A floor robot charges itself by driving against two sprung pads. Design the contact that each pad lands on; a robot has two, so 600 a year.

Datum: centre of its seat in a plastic block.
- The pad needs a flat landing of 63 x 18 mm with round ends, long side level, with no hole in it.
- The block's rim stands 5 mm above the seat. The landing must be at least 2 mm higher than that.
- Behind the seat the block has 4.5 mm holes 20 mm to each side, through a 4 mm floor. In the middle is an opening of 23 x 12 mm for the cable's lug: M4 hole, 2 mm thick, with its barrel 10 mm from the hole.
- The other contact is 34 mm away.

It carries 40 A at 25.6 V, gets wiped at each docking and is splashed with detergent.

The landing has to stay whole, so everything is fastened from behind into blind M4 threads. These are 5.1 mm deep; the 7.94 mm plate leaves 2.8 mm of solid copper over them and stands 2.9 mm above the rim.

Two threads at ±20 mm hold the bar. A third takes the cable lug straight into the copper, so the current crosses one joint only. It sits 5 mm off centre, which centres the lug and its barrel in the opening.

Copper carries 40 A through this section with hardly any heat. Bare, it would tarnish in detergent, so 10 µm of nickel goes on after tapping. The outline, 63 x 18 mm with full round ends, is laser-cut from plate. Tumbling breaks the edges, so the sliding pad doesn't catch. To the second bar 16 mm of air remains.

The model, in CadQuery:

```python
"""Charging bar."""

import cadquery as cq

CONTACT = (63, 18)
LINK_T = 7.94

BAR_HOLES = [(20, 0), (-20, 0), (-5, 0)]
BAR_THREAD = 5.1

bar = cq.Workplane("XY").slot2D(*CONTACT).extrude(LINK_T)
holes = cq.Workplane("XY").pushPoints(BAR_HOLES).circle(4 / 2).extrude(BAR_THREAD)

result = bar.cut(holes)
```
